This part closes the inner side of a robot's hub motor, carries one of its two bearings and turns the disc of a parking brake. Distances run from the joint face of the motor's drum, positive toward the robot's middle: the drum has a 92 mm bore, a 106 mm rim and six M3 threads on a 99 mm circle; a 32 x 9 mm bearing on a fixed 15 mm axle lies from -3 to 6 mm; an encoder ring, 48 x 36 x 1.5 mm, lies from -4.5 to -3 mm and must run true with the bearing; the brake's housing, with a 37 mm bore, begins at 11 mm, and its disc, with a 25.1 mm square hole, lies from 13 to 16 mm. The bearing's outer ring turns under about 70 N, the brake holds 3.2 N m, and floors are mopped. A year's need is 1,000.

Nearly every surface here is round and shares one axis, so I turn the cover from 6061-T6 and mill only the drive for the brake.

The bearing's outer ring turns against a steady load and would creep in a loose seat, so the bore is 31.98 mm, a light press. The 35.96 mm collar that centres the encoder ring is cut together with that bore, which keeps the two true. A 91.92 mm spigot, 3 mm long, centres the cover in the drum, and a 4 mm flange takes six M3 screws.

Behind the bearing a relief of 27 mm clears its inner ring, and then the bore closes to 17 mm, 1 mm clear of the axle all round.

The nose is turned to 32 mm, which passes through the brake's housing, and milled to a 25 mm square for the disc. That leaves 4 mm of wall over the bore. The boss behind it ends 1 mm short of the housing.

The part in CadQuery (millimetres):

```python
"""Hub cover. Its z runs outward, away from the robot's middle, from the middle of the tyre; the drum's joint face is at z = -19."""

import math
import cadquery as cq

CLEAR = {3: 3.4, 4: 4.5, 5: 5.5, 6: 6.6, 8: 9}  # ISO 273 medium clearance holes
ROTOR_D = 92
DRUM_Z, COVER_Z, COVER_D, COVER_FLANGE = (-19, 25), (-29, -16), 105, 4
BEARING = (15, 32, 9)
PRESS = 0.02  # interference of the bearing's outer ring in its bore
HOUSING = BEARING[1] - PRESS
BEARING_Z, LIP_D = (-25, 13), 27
ENCODER = (48, 36, 1.5)
HUB_SCREWS = [(49.5 * math.cos(k * math.pi / 3), 49.5 * math.sin(k * math.pi / 3)) for k in range(6)]
NOSE_END, NOSE_D, NOSE_FLATS, NOSE_BORE = -37, 32, 25, 17  # the cover's square nose turns the brake's disc


def turned(*profile):
    """A round piece from its half section, (radius, z)."""
    return cq.Workplane("XZ").polyline(profile).close().revolve(360, (0, 0), (0, 1))


PILOT_Z = COVER_Z[1] + ENCODER[2]  # the collar that centres the encoder's ring is cut with the bearing's seat
SPIGOT_D = ROTOR_D - 0.08
COVER_BORE = ((HOUSING / 2 + 0.5, PILOT_Z), (HOUSING / 2, PILOT_Z - 0.5), (HOUSING / 2, BEARING_Z[0]), (LIP_D / 2, BEARING_Z[0]), (LIP_D / 2, BEARING_Z[0] - 1), (NOSE_BORE / 2, BEARING_Z[0] - 1), (NOSE_BORE / 2, NOSE_END))
COVER_SPIGOT = ((ENCODER[1] / 2 - 0.32, PILOT_Z), (ENCODER[1] / 2 - 0.02, PILOT_Z - 0.3), (ENCODER[1] / 2 - 0.02, COVER_Z[1]),
                (SPIGOT_D / 2 - 0.5, COVER_Z[1]), (SPIGOT_D / 2, COVER_Z[1] - 0.5), (SPIGOT_D / 2, DRUM_Z[0]), (COVER_D / 2, DRUM_Z[0]))
COVER_BOSS = ((NOSE_D / 2 - 1, NOSE_END), (NOSE_D / 2, NOSE_END + 1), (NOSE_D / 2, COVER_Z[0]), (21, COVER_Z[0]), (22, COVER_Z[0] + 1), (22, DRUM_Z[0] - COVER_FLANGE), (COVER_D / 2, DRUM_Z[0] - COVER_FLANGE))

nose_flats = (
    cq.Workplane("XY", origin=(0, 0, NOSE_END))
    .circle(NOSE_D)
    .rect(NOSE_FLATS, NOSE_FLATS)
    .extrude(COVER_Z[0] - NOSE_END)
)

result = (
    turned(*COVER_BORE, *COVER_BOSS, *COVER_SPIGOT[::-1])
    .cut(nose_flats)
    .copyWorkplane(cq.Workplane("XY", origin=(0, 0, DRUM_Z[0])))
    .pushPoints(HUB_SCREWS)
    .hole(CLEAR[3], 20)
)
```
